This is the floor of a phone stand's turning body. Heights are from the seam with the shell; x, y from the turning axis, front +y.

- Bearing 24 x 5, top face at −2.2. Its retainer takes three 2 mm screws on radius 15.6; a 20.4 mm clip goes on from above.
- Fixed hub below, 40.6 across, top at −2.7, to be shielded from dust.
- Shell: 56.2 outside, 53.8 bore, one angular position.
- Screwed down: motor ears (±15.5, 7.5) at +5; frame (±19.3, −5.8) at +4; port board (±13.2, −13.5) at +3.8.
- A lock button, 9 wide, slides 2 mm inward at the front against a 3 mm spring. Its tooth, 4 x 3, starts at y 20.9 and reaches −5.6; side force 51 N.
- Tipping moment 0.4 N·m.
- Indoor use; 100,000 a year, no machining.

Everything here stacks along one axis, so a single ABS moulding drawn that way carries it all.

The bearing's seat is 0.1 mm large on the radius, with six ribs that crush and grip by 0.14 mm on the diameter at their roots. The floor above it is 2 mm thick and takes the body's weight. A 21.8 mm hole through it lets the clip in.

A skirt runs down outside the hub's rim with about 0.5 mm of air and keeps dust out. From its lip the outside curves up as a bowl to the seam.

Each unit gets bosses to its own height. Two ribs guide the lock button, and a post seats its spring. The tooth's slot has 3° sides, since the mould's halves shut against each other there. A lip centres the shell, and a 25 mm gap at its back sets the angle.

The model, in FreeCAD:

```python
"""Bottom cover, drawn about the turning axis with z = 0 on the table; the seam, from which the brief gives heights, is at z = 22."""

from math import cos, radians, sin, tan
import FreeCAD as App
import Part
from FreeCAD import Vector

DRAFT, FINE, SHUT_OFF = 1.0, 0.6, 3  # degrees: on walls, on ribs and bores, and on the edges of windows where the mould's halves shut on each other
PILOT = 1.6
BOSS = 4.6
BIG_PILOT, BIG_BOSS = 2.3, 6.0  # for the motor's 2.9 mm thread-forming screws; PILOT and BOSS are for 2 mm ones
HUB_R = 20.3
BEARING_D = 24
BEARING_W = 5
BEARING_Z = 14.8
CRUSH_RIBS, CRUSH_W, SEAT_GRIP, SEAT_RELIEF = 6, 1.6, 0.14, 0.1  # the moulded seats grip by drafted ribs that crush, by 0.14 on the diameter at their roots and 0.05 at their tips
HUB_SCREWS, HUB_SCREW_R, CLIP_WAY_R = 3, 15.6, 10.9
MOTOR_Z = 27
CAN_Y = 7.5
EAR_X = 15.5
LOCK_W = 9
LOCK_H = 3.8
LOCK_TRAVEL = 2
LOCK_PLAY = 0.2
LOCK_POST = (11.4, 12.7)
TOOTH_W = 4
TOOTH_T = 3
TOOTH_Y = 20.9
TOOTH_Z = 16.4
LOCK_SPRING = dict(wire=0.3, outer=3, active_coils=7, free_length=11)
LIP_Z, CEILING_Z, FLOOR_Z, SEAM_Z, GROOVE = 10.3, 19.8, 21.8, 22, 0.4
BODY_R = 28.1
PORT_Z = 28.4
USB_H = 3.2
KEY_W = 25
FRAME_Y = -5.8
FRAME_Z = 26
FRAME_FOOT_X = 19.3
PORT_T = 1.0
PORT_BOARD_Z = PORT_Z - USB_H / 2 - PORT_T
PORT_SCREW_X = 13.2
PORT_SCREW_Y = -13.5
PORT_REST = (11.6, -19)
UP, DOWN = Vector(0, 0, 1), Vector(0, 0, -1)
SIDES = (1, -1)


def around(radius, count, start=0):
    return [(radius * cos(a), radius * sin(a)) for a in (radians(start + 360 * k / count) for k in range(count))]


def rib(at, way, w, h, length, angle=FINE):
    """A rib, or a pocket if it is cut, narrowing by the draft angle."""
    x, y, inset = w / 2, h / 2, length * tan(radians(angle))
    wedge = Part.makeWedge(-x, 0, -y, inset - y, inset - x, x, length, y, y - inset, x - inset)
    wedge.Placement = App.Placement(Vector(*at), App.Rotation(Vector(0, 1, 0), way))  # a wedge narrows along its y
    return wedge


def peg(at, way, d, length, angle=FINE):
    """A round boss, or a hole if it is cut."""
    return Part.makeCone(d / 2, d / 2 - length * tan(radians(angle)), length, Vector(*at), way)


def pilot_hole(at, way, d, depth):
    """The hole for a thread-forming screw, with its lead-in."""
    return peg(at, way, d + 0.05, depth).fuse(peg(at, way, d + 0.6, 0.35, 45))


def tooth_slot():
    """The way of the lock's tooth through the cover's floor and skirt; the tooth stops on the floor's lower edge."""
    back = TOOTH_Y - LOCK_TRAVEL - (FLOOR_Z - CEILING_Z) * (tan(radians(SHUT_OFF)) - tan(radians(FINE)))
    front = TOOTH_Y + TOOTH_T + 2 * LOCK_PLAY
    return rib((0, (back + front) / 2, FLOOR_Z), DOWN, TOOTH_W + 4 * LOCK_PLAY, front - back, FLOOR_Z - TOOTH_Z + 0.3, SHUT_OFF)


seat, skirt = BEARING_D / 2 + SEAT_RELIEF, HUB_R + 0.5
outline = [Vector(x, 0, z) for x, z in (
    (BODY_R - 0.05, 19.5), (BODY_R, SEAM_Z - GROOVE), (BODY_R - GROOVE, SEAM_Z - GROOVE), (BODY_R - GROOVE, SEAM_Z),
    (26.75, SEAM_Z), (26.7, SEAM_Z + 1.6), (26.4, SEAM_Z + 2), (25.75, SEAM_Z + 2), (25.65, 18.5), (24.2, 14.8), (skirt + 1.9, 14.8), (skirt + 1.8, FLOOR_Z),
    (CLIP_WAY_R + 0.05, FLOOR_Z), (CLIP_WAY_R, CEILING_Z), (seat, CEILING_Z), (seat + 0.05, BEARING_Z + 0.5), (seat + 0.55, BEARING_Z),
    (seat + 1.95, BEARING_Z), (seat + 2, CEILING_Z), (skirt - 0.15, CEILING_Z), (skirt, LIP_Z), (skirt + 0.8, LIP_Z))]
bowl = Part.Arc(outline[-1], Vector(26.2, 0, 14), outline[0]).toShape()
profile = Part.Face(Part.Wire([bowl] + Part.makePolygon(outline).Edges))
cover = profile.revolve(Vector(0, 0, 0), UP, 360)

added, removed = [], []
crush_length = BEARING_W - 0.6
crush_rib = rib((seat, 0, CEILING_Z), DOWN, 2, CRUSH_W, crush_length)
crush_rib = crush_rib.cut(peg((0, 0, CEILING_Z), DOWN, BEARING_D - SEAT_GRIP, crush_length, -FINE))
for k in range(CRUSH_RIBS):
    added.append(crush_rib.rotated(Vector(0, 0, 0), UP, 360 * k / CRUSH_RIBS))  # grip the outer ring
for x, y in around(HUB_SCREW_R, HUB_SCREWS, 90):
    added.append(peg((x, y, CEILING_Z), DOWN, BOSS, BEARING_W))
    removed.append(pilot_hole((x, y, BEARING_Z), UP, PILOT, 5.2))
removed.append(rib((0, -BODY_R + 2.5, SEAM_Z), UP, KEY_W, 7, 3, 0))  # the gap in the lip clocks the shell
for side in SIDES:
    for x, y, d, top, hole, depth in ((EAR_X, CAN_Y, BIG_BOSS, MOTOR_Z, BIG_PILOT, 6.2), (FRAME_FOOT_X, FRAME_Y, BOSS, FRAME_Z, PILOT, 5),
                                      (PORT_SCREW_X, PORT_SCREW_Y, BOSS, PORT_BOARD_Z, PILOT, 4.7)):
        added.append(peg((side * x, y, FLOOR_Z), UP, d, top - FLOOR_Z))
        removed.append(pilot_hole((side * x, y, top), DOWN, hole, depth))
    added.append(rib((side * PORT_REST[0], PORT_REST[1], BEARING_Z), UP, 2.2, 1.7, PORT_BOARD_Z - BEARING_Z))  # bears the port board
    added.append(rib((side * (LOCK_W / 2 + LOCK_PLAY + 0.7), CAN_Y + 7.5, FLOOR_Z), UP, 1.4, 8, MOTOR_Z - FLOOR_Z))  # guides the lock and bears the motor's can
# The seat of the lock's spring, and the lock's ways
added.append(rib((0, sum(LOCK_POST) / 2, FLOOR_Z), UP, LOCK_SPRING["outer"], LOCK_POST[1] - LOCK_POST[0], LOCK_H))
removed.append(rib((0, BODY_R - 1, FLOOR_Z), UP, LOCK_W + 2 * LOCK_PLAY, 5, 3, -DRAFT))
removed.append(tooth_slot())

cover = cover.multiFuse(added).removeSplitter()
cover = cover.cut(removed).removeSplitter()

result = cover
Part.show(result)
```
